- Stiffens the inside of a right-angled corner between two steel arms in a hanging exercise frame.
- Both arms are 38.1 mm square tube with a 2.5 mm wall; their side faces are flush.
- Taking the inside corner as datum, a pad begins 112 mm along one arm; the brace must stay clear of it.
- The corner is bent open by up to 360 N m in dips and bent shut by about 330 N m in pull-ups. No set at 1.5 times either.
- It must be possible to join it to arms that are already in place.
- Two per frame, 6,000 a year; dry rooms.

A flat gusset would brace only one line of each arm's face. A flat tube as wide as the arms reaches both side walls, where they are stiff, so I take 38.1 x 19.05 mm tube with a 3 mm wall, in S355.

Both ends are sawn at 45 degrees, so one saw setting does. The long face measures 70.7 mm and puts the toes 50 mm from the corner, well clear of the pad. The centre line passes 25.8 mm from the corner. If the brace took all 360 N m about that point, it would carry 14 kN on 296 mm², or 47 MPa.

A triangle with 23 mm legs stays open behind it. No torch gets in there, so the welds run along the toes and sides only.

CAD program (FreeCAD, mm):

```python
"""Brace. The origin is its middle; the inside corner lies 25.8 mm from there, towards +y."""

from math import sqrt
import FreeCAD as App
import Part
from FreeCAD import Vector

TUBE = 38.1
FLAT = TUBE / 2  # depth of the brace's flat tube
BRACE_WALL = 3
BORE_R = 0.5
BRACE_LEG = 50  # from the inside corner to the brace's toes
BRACE_MID = BRACE_LEG - FLAT / sqrt(2)  # from the inside corner to the ends of the brace's centre line
BRACE = BRACE_MID * sqrt(2)


def rounded_bar(width, depth, length, radius):
    """Bar along z, centred on the origin, with its long edges rounded."""
    bar = Part.makeBox(width, depth, length, Vector(-width / 2, -depth / 2, -length / 2))
    long_edges = [e for e in bar.Edges if abs(e.tangentAt(e.FirstParameter).z) > 0.99]
    return bar.makeFillet(radius, long_edges)


def box_tube(depth, length, wall):
    """Frame tube along z, centred on the origin."""
    bore = rounded_bar(TUBE - 2 * wall, depth - 2 * wall, length, BORE_R)
    return rounded_bar(TUBE, depth, length, wall + BORE_R).cut(bore)


# side profile with both ends mitred at 45 degrees
profile = Part.makePolygon([
    Vector(-TUBE, -FLAT, -BRACE / 2 - FLAT),
    Vector(-TUBE, FLAT, -BRACE / 2 + FLAT),
    Vector(-TUBE, FLAT, BRACE / 2 - FLAT),
    Vector(-TUBE, -FLAT, BRACE / 2 + FLAT),
    Vector(-TUBE, -FLAT, -BRACE / 2 - FLAT),
])
mitres = Part.Face(profile).extrude(Vector(2 * TUBE, 0, 0))

brace = box_tube(FLAT, 2 * BRACE, BRACE_WALL).common(mitres)

result = brace
Part.show(result)
```
